- Splits one supply of filtered, dry air between two pressure regulators in a bench machine.
- Pressure 0.4 to 0.6 MPa. On a G1/8 port that is 0.6 x 74 mm² = 44 N.
- Datum: midway between its two fixing points, on the cabinet floor; x right, y rearward, z up.
- It stands on a steel bridge from x −16 to 16, with openings on both sides. M3 threads in the bridge: (8.5, −22) and (−8.5, 22), reached from above.
- The supply hose comes down from above.
- The regulators' hose mouths lie to the left, at x −121, z 42, y −22 and 58.
- All three hoses are 6 mm outside and 4 mm inside. Their push-in fittings have G1/8 studs 5.5 mm long and a 13 mm hexagon, and seal with a ring on the face around the port.
- 200 are needed a year.

One hose comes in from above and two leave to the left, so I put the inlet in the top of a block and both outlets in its left face. At 200 a year it is milled from 6061 plate. Each port is tapped square to its face, because the fitting's ring seals there.

A single 6 mm gallery joins the ports. Its 28 mm² is more than the 25 mm² of both outlet hoses together. It is drilled 43 mm deep from the front end, 2 mm past the axis of the last outlet, and a blanking screw closes its mouth in a fourth G1/8 thread.

The outlets are 22 mm apart. The hexagons measure 15 mm over their corners, which leaves 7 mm between them for a spanner. Threads are 7 mm deep for 5.5 mm studs.

The block is 24 x 60 x 22 mm and stays within the 32 mm bridge. Its two 3.4 mm screw holes lie at opposite corners, clear of gallery and ports.

The part in FreeCAD (millimetres):

```python
"""Manifold. Its gallery is drilled from the front port, which is plugged, and the other ports break into it."""

import FreeCAD as App
import Part
from FreeCAD import Vector

CLEAR = {3: 3.4, 4: 4.5, 5: 5.5, 6: 6.6, 8: 9}
PIPE_D = 9.7
PIPE_PITCH = 0.907
PIPE_PORT = 7
DRILL_POINT = 0.3
MANIFOLD_W = 24
MANIFOLD_L = 60
MANIFOLD_H = 22
MANIFOLD_HOLES = [(8.5, -22), (-8.5, 22)]
GALLERY_D = 6
GALLERY_L = 43
PORT_PITCH = 22

# Each port is the centre of its mouth and the direction it is drilled in
HOSE_PORTS = [
    (Vector(0, 0, MANIFOLD_H), Vector(0, 0, -1)),
    *[(Vector(-MANIFOLD_W / 2, way * PORT_PITCH / 2, MANIFOLD_H / 2), Vector(1, 0, 0)) for way in (-1, 1)],
]  # supply, front and rear regulator
GALLERY_PORT = (Vector(0, -MANIFOLD_L / 2, MANIFOLD_H / 2), Vector(0, 1, 0))
MANIFOLD_PORTS = [*HOSE_PORTS, GALLERY_PORT]


def drill_blind(port, d, depth):
    """The solid that a drill takes out, with its conical point beyond depth."""
    spot, way = port
    bore = Part.makeCylinder(d / 2, depth, spot, way)
    point = Part.makeCone(d / 2, 0, DRILL_POINT * d, spot + way * depth, way)
    return bore.fuse(point)


def tap_blind(port, m, depth, pitch):
    """The solid that a tapped hole takes out: the thread, and the core drilled on beyond it."""
    spot, way = port
    thread = Part.makeCylinder(m / 2, depth, spot, way)
    return thread.fuse(drill_blind(port, m - pitch, depth + 3 * pitch)).removeSplitter()


manifold = Part.makeBox(MANIFOLD_W, MANIFOLD_L, MANIFOLD_H, Vector(-MANIFOLD_W / 2, -MANIFOLD_L / 2, 0))
manifold = manifold.makeFillet(2, [e for e in manifold.Edges if e.BoundBox.ZLength > MANIFOLD_H / 2])

manifold = manifold.cut(drill_blind(GALLERY_PORT, GALLERY_D, GALLERY_L))
for port in MANIFOLD_PORTS:
    manifold = manifold.cut(tap_blind(port, PIPE_D, PIPE_PORT, PIPE_PITCH))  # G1/8, ISO 228
for x, y in MANIFOLD_HOLES:
    manifold = manifold.cut(Part.makeCylinder(CLEAR[3] / 2, MANIFOLD_H, Vector(x, y, 0)))

result = manifold.removeSplitter()
Part.show(result)
```
